A depth-setting spindle ends in a pin that lies crosswise in two ears and swivels as the angle changes. The spindle turns inside the pin, pushes it one way and pulls it the other.

- Ears: 8 mm thick, 36 mm apart inside, with 25 mm holes.
- Spindle: a 12 mm end passes through the pin's middle. A 20 mm shoulder bears on one side and an M12 nut, 18 mm across flats, on the other. These two seats are 20 mm apart, with 0.3 mm of play.
- Thrust: up to 4.2 kN, with the spindle being turned under load.
- The pin must not creep out of the ears.
- Soil and rain reach it; the owner greases it.

One per machine, 400 a year.

Shoulder and nut need flat seats, while the ears need a round pin. So the pin is a 24.7 mm cylinder with two flats milled at its middle, 20 mm apart. The flats are 26 mm long, room for the 20 mm shoulder and the nut's corners.

A 12.5 mm cross hole lets the spindle's end turn freely. Once the spindle is through it, the pin cannot leave the ears, so it needs no clips.

The hole is also the weak place. Each ear carries 2.1 kN, 22 mm from the middle, which gives 46 Nm. On the roughly 440 mm³ of section left there, that is 106 MPa. C45 carries this easily and resists wear under the turning shoulder better than mild steel.

The pin is 60 mm long, 4 mm beyond each ear, so the ears bear on its full diameter. It is turned with chamfered ends, milled, cross-drilled and blackened.

CAD program (FreeCAD, mm):

```python
"""Cross pin."""

import FreeCAD as App
import Part
from FreeCAD import Vector

CROSS_PIN_D, CROSS_PIN_L, CROSS_PIN_AF, CROSS_PIN_HOLE, FLATS_W = 24.7, 60, 20, 12.5, 26

blank = Part.makeCylinder(CROSS_PIN_D / 2, CROSS_PIN_L)
blank = blank.makeChamfer(1, [e for e in blank.Edges if isinstance(e.Curve, Part.Circle)])

cross_hole = Part.makeCylinder(
    CROSS_PIN_HOLE / 2,
    2 * CROSS_PIN_D,
    Vector(-CROSS_PIN_D, 0, CROSS_PIN_L / 2),
    Vector(1, 0, 0),
)

# flats for shoulder and nut
flats = [
    Part.makeBox(
        CROSS_PIN_AF,
        CROSS_PIN_D,
        FLATS_W,
        Vector(x, -CROSS_PIN_D / 2, (CROSS_PIN_L - FLATS_W) / 2),
    )
    for x in (-1.5 * CROSS_PIN_AF, 0.5 * CROSS_PIN_AF)
]

result = blank.cut(cross_hole).cut(flats)
Part.show(result)
```
